A spraying drone carries 16 litres of crop chemical in a tank that hangs between two beams. Design the bare tank; its fittings exist.

Datum: filler axis, level with the beams' tops, midway between them.

- Beams: inner faces at 140 mm each side, 25 mm wide, 50 mm high, edges rounded 2 mm.
- At beam level and above, the frame leaves 70.5 mm ahead and 82.5 mm behind.
- Leg brackets lie under the beams from 6 to 66 mm ahead, and reach 2.5 mm inside the beams' inner faces.
- Filler: 63 mm buttress thread, 6 mm pitch, for standard can couplers.
- Outlet boss, spin-welded into a 40 mm hole: front face, 52 mm ahead and 258 mm down.
- Return socket, spin-welded into a 24 mm hole: underside, on the axis, 341 mm down. The suction tube also reaches here.
- In and out by hand from above, held in flight, and not to be fitted back to front.
- Farm chemicals, sun, 0 to 40 °C.
- 10,000 a year.

A hollow body with a neck, for farm chemicals, is a job for blow-moulded HDPE. Both fittings can be spin-welded to it, and a UV-stabilised grade copes with the sun.

The gap between the beams limits the lower part to 270 mm wide. Above them the head widens to 320 mm, so 20 mm of shoulder on each side rests on the beams and carries the 16 kg. With a 2.5 mm wall the tank holds about 17.7 litres, which leaves air above the liquid.

On each side a land fills the gap to the beam and ends in a bead that snaps 1.2 mm under it. The beads lie mostly behind the filler axis. Turned round, they land on the leg brackets, so the tank will not seat.

The bottom tapers to a sump at the return port, where the last liquid collects for the suction tube. Two bars on the top are the handles, for a full tank weighs about 17 kg. Plain ridges of the same height give no safe hold on that: with front and back sloping 43° from upright, from 78 mm across at the foot to 20 mm at the crest, fingers slide off. So each bar, 20 mm thick and 24 mm across, stands over a hand opening 85 mm long and 35 mm high, which runs through under it the way the mould opens. With its two hollow legs it reaches from 50 to 159 mm off the filler axis, which leaves 100 mm between the handles for the coupler.

To keep the bars within 14 mm above the filler's mouth, the head's top lies 17 mm lower under them, from front to back and out to the sides. Only a crown round the neck keeps the full height. This costs about 0.55 litres. A channel no wider than the opening would cost less, but would leave a fin 12 mm wide along each side, which blows thin.

The mould parts across the aircraft through the filler axis, and the sides lean 1° from there. The neck is trimmed and bored, the flash is knocked out of the two hand openings, and the two ports are drilled.

The part in build123d (millimetres):

```python
"""Tank. x ahead, y left, z up; the brief's datum, on the filler axis level with the beams' tops, is at (52, 0, 546)."""

import math
from functools import cache
from build123d import *

BEAM_Y = 152.5
BEAM_W = 25
BEAM_Z = (496, 546)
TANK_X, TANK_TOP, TANK_WALL, TANK_HALF, TANK_WAIST, TANK_FRONT, TANK_CHIN, TANK_SUMP = 52, 696, 2.5, 160, 135, 122, 104, 205
NECK_D, NECK_ROOT, NECK_BORE, NECK_H, NECK_PITCH = 63, 60, 56.4, 24, 6  # the 63 mm buttress neck of crop-chemical cans
BEAD_Z, BEAD_START, BEAD_SWEEP, BEAD_RUN_OUT = -14, 80, 560, 30  # the thread's start under the mouth
OUTLET_Z = 288
OUTLET_D = 40
PORT_D = 24
CUT = Mode.SUBTRACT
ALONG_X = Plane.YZ


def tan(degrees):
    return math.tan(math.radians(degrees))


def both_sides(half):
    """An outline is a list of corners (x, y, radius)."""
    return half + [(x, -y, r) for x, y, r in reversed(half)]


def inset(corners, by, least=0.5):
    """The outline moved inward; rounded corners keep the least radius."""
    turn = math.copysign(1, sum(a[0] * b[1] - b[0] * a[1] for a, b in zip(corners, corners[1:] + corners[:1])))
    moved = []
    for a, b, c in zip(corners[-1:] + corners[:-1], corners, corners[1:] + corners[:1]):
        u, v = (Vector(q[0] - p[0], q[1] - p[1]).normalized() for p, q in ((a, b), (b, c)))
        shift = Vector(-u.Y - v.Y, u.X + v.X) * (turn * by / (1 + u.dot(v)))
        moved.append((b[0] + shift.X, b[1] + shift.Y, b[2] and max(b[2] - by * math.copysign(1, turn * u.cross(v).Z), least)))
    return moved


def sketch(corners):
    with BuildSketch() as outline:
        Polygon(*[c[:2] for c in corners], align=None)
        for radius in sorted({c[2] for c in corners if len(c) > 2 and c[2]}):
            spots = [Vector(c[:2]) for c in corners if c[2:] == (radius,)]
            fillet([v for v in outline.vertices() if any((Vector(v) - s).length < 1e-4 for s in spots)], radius)
    return outline.sketch.face()


def lofted(rows, mode=Mode.ADD, on=Plane.XY, places=(Location(),)):
    """Straight-sided loft through rows of (height, outline); its flat sides are true planes."""
    skin = Solid.make_loft([Pos(0, 0, z) * sketch(corners).outer_wire() for z, corners in rows], ruled=True)
    flat = lambda face: Face(Wire.make_polygon([edge @ 0 for edge in face.outer_wire().order_edges()]))
    solid = Solid(Shell([flat(face) if face.geom_type == GeomType.BSPLINE and face.is_planar else face for face in skin.faces()]))
    return add([on.location * place * solid for place in places], mode=mode)


def spun(profile, at=((0, 0),), mode=Mode.ADD, on=Plane.XY):
    """The profile of (radius, height) revolved about the plane's normal, at each spot."""
    with BuildPart() as ring:
        revolve(Plane.XZ * sketch(profile), Axis.Z)
    return add([on.location * Pos(*spot) * ring.part.solid() for spot in at], mode=mode)


def peg(d, z0, z1, draft=0, at=((0, 0),), mode=Mode.ADD, on=Plane.XY):
    """A round boss, d across at z0, narrowing toward z1."""
    return spun([(0, z0), (d / 2, z0), (d / 2 - abs(z1 - z0) * tan(draft), z1), (0, z1)], at, mode, on)


def bore(d, z0, z1, draft=0, at=((0, 0),), on=Plane.XY):
    return peg(d, z0, z1, draft, at, CUT, on)


TANK_BELLY = [  # height, back, front, half width, corner radius
    (TANK_SUMP, 20, 84, 44, 16), (240, -34, TANK_CHIN - 2, TANK_WAIST - 9, 22), (252, -40, TANK_CHIN, TANK_WAIST, 22), (292, -40, TANK_CHIN, TANK_WAIST, 22), (316, -21, TANK_CHIN, TANK_WAIST, 22),
    (327, -21, TANK_CHIN + 3.5, TANK_WAIST, 22), (346, -21, TANK_FRONT, TANK_WAIST, 22), (BEAM_Z[1] - 8, -21, TANK_FRONT, TANK_WAIST, 22),
    (BEAM_Z[1] - 3, -22, TANK_FRONT, TANK_WAIST + 1, 22), (BEAM_Z[1] + 6, -28, TANK_FRONT, TANK_WAIST + 8, 22)]
GRIP_FLOOR, GRIP_FOOT, GRIP_UNDER, GRIP_TOP = TANK_TOP - 17, TANK_TOP - 31, TANK_TOP + 18, TANK_TOP + 38  # the head's top under the handles, the ends of their legs, the bars
TANK_HEAD = [(BEAM_Z[1], -30, TANK_FRONT, TANK_HALF, 12), (GRIP_FLOOR - 7, -30, TANK_FRONT, TANK_HALF, 12), (GRIP_FLOOR - 2, -28, TANK_FRONT - 2, TANK_HALF - 2, 11), (GRIP_FLOOR, -23, TANK_FRONT - 7, TANK_HALF - 7, 8)]
TANK_CROWN = [(GRIP_FLOOR - 12, -18, 110, 60, 12), (TANK_TOP - 4, -18, 110, 60, 12), (TANK_TOP, -14, 106, 56, 9)]  # carries the neck between the handles
TANK_GRIP = [(50, GRIP_FOOT, 0), (62, GRIP_FOOT, 0), (62, GRIP_UNDER, 10), (147, GRIP_UNDER, 10), (147, GRIP_FOOT, 0), (159, GRIP_FOOT, 0), (159, GRIP_TOP, 8), (50, GRIP_TOP, 8)]  # a bar on two legs, over a hand opening of 85 x 35
BAY_HALF = BEAM_Y - BEAM_W / 2
TANK_LAND = [(120, BEAM_Z[0] - 52, 0), (BAY_HALF + 1.2, BEAM_Z[0] - 8, 0), (BAY_HALF + 1.2, BEAM_Z[0] + 0.1, 0), (BAY_HALF - 0.3, BEAM_Z[0] + 0.3, 0), (BAY_HALF - 0.3, BEAM_Z[1] - 14, 0),
             (120, BEAM_Z[1] - 4, 0)]  # fills the bay, and its bead snaps under the beam; turned round, it lands on a leg bracket
TANK_FLUTE = (4, 37, 262, 440)  # flute down each side


def tank_rows(rows, t):
    """Level sections t inside the skin; their sides lean in from the mould's parting."""
    def wall(column, s):
        line = [(s * row[column], row[0], 0) for row in rows]
        return [(s * out, z) for out, z, _ in inset([(-200, rows[0][0], 0), *line, (-200, rows[-1][0], 0)], t)[1:-1]]

    def at(line, z):
        (a, za), (b, zb) = next((pair for pair in zip(line, line[1:]) if z <= pair[1][1]), line[-2:])
        return round(a + (b - a) * (z - za) / (zb - za), 3)

    walls, radii, sections = (wall(1, -1), wall(2, 1), wall(3, 1)), [(max(row[4] - t, 1), row[0]) for row in rows], []
    for z in sorted(z for line in walls for _, z in line):
        if not sections or z - sections[-1][0] > 0.4:
            back, front, half, radius = (at(line, z) for line in (*walls, radii))
            side = [(x, half - abs(x - TANK_X) * tan(1), r) for x, r in ((front, radius), (TANK_X, 0), (back, radius))]
            sections.append((z, both_sides(side)))
    return sections


@cache
def tank_body(t):
    with BuildPart() as body:
        lofted(tank_rows(TANK_BELLY, t))
        lofted(tank_rows(TANK_HEAD, t))
        lofted(tank_rows(TANK_CROWN, t))
        for s in (1, -1):
            land, grip = ([(s * y, z, r) for y, z, r in outline] for outline in (TANK_LAND, TANK_GRIP))
            lofted([(x, [(y - s * back, z, r) for y, z, r in inset(land, t)]) for x, back in ((TANK_X - 44 + t / 4, 9), (TANK_X - 26 + t / 4, 0.4), (TANK_X - t / 2, 0), (TANK_X + 6 - t / 2, 8))], on=ALONG_X)
            lofted([(TANK_X + x, inset(grip, t + back)) for x, back in ((t - 12, 3 - 0.6 * t), (0.4 * t - 9, 0.16), (0, 0), (9 - 0.4 * t, 0.16), (12 - t, 3 - 0.6 * t))], on=ALONG_X)  # handle, its edges bevelled for the hand
            back, front, low, high = TANK_FLUTE
            floor = TANK_WAIST - (TANK_X - back) * tan(1) - t
            flute = lambda lift: [(x, s * (floor + y + lift), 0) for x, y in ((back - 44, -2.1), (back, -1.5), (front - 6, -1.2), (front + 3, 1.6), (back - 44, 4))]
            lofted([(low, flute(2.6)), (low + 10, flute(0)), (high - 10, flute(0)), (high, flute(2.6))], CUT)
        r, top = NECK_ROOT / 2 - t, TANK_TOP + NECK_H + bool(t)
        spun([(0, TANK_TOP - 5 - 0.4 * t), (r + 8, TANK_TOP - 5 - 0.4 * t), (r, TANK_TOP + 3 - 0.4 * t), (r, top), (0, top)], [(TANK_X, 0)])
        if not t:
            with Locations(Pos(TANK_X, 0, top + BEAD_Z) * Rot(0, 0, BEAD_START)):
                add(neck_thread())
    return body.part


def neck_thread():
    root, crest = NECK_ROOT / 2, NECK_D / 2
    section = [(root - 0.3, -1.3), (crest, -0.8), (crest, 0.2), (root - 0.3, 2)]
    with BuildPart() as bead:
        with BuildLine() as path:
            Helix(NECK_PITCH, NECK_PITCH * BEAD_SWEEP / 360, root)
        sweep(Plane.XZ * sketch(section), path.wire(), is_frenet=True)
        for end, s in ((0, -1), (BEAD_SWEEP, 1)):  # both ends run out to a point
            stations = [(end + s * (BEAD_RUN_OUT * k / 3 - 1), 0.96 - 0.28 * k) for k in range(4)]
            loft([Pos(0, 0, NECK_PITCH * angle / 360) * Rot(0, 0, angle) * (Plane.XZ * sketch([(min(r - 0.1, root + (r - root) * size), z * size) for r, z in section])) for angle, size in stations])
    return bead.part


with BuildPart() as tank:
    add(tank_body(0))
    add(tank_body(TANK_WALL), mode=CUT)
    bore(NECK_BORE, TANK_TOP - 2, TANK_TOP + NECK_H, at=[(TANK_X, 0)])
    bore(OUTLET_D, TANK_CHIN - 6, TANK_CHIN + 1, at=[(0, OUTLET_Z)], on=ALONG_X)
    bore(PORT_D, TANK_SUMP - 1, TANK_SUMP + 6, at=[(TANK_X, 0)])

result = tank.part
```
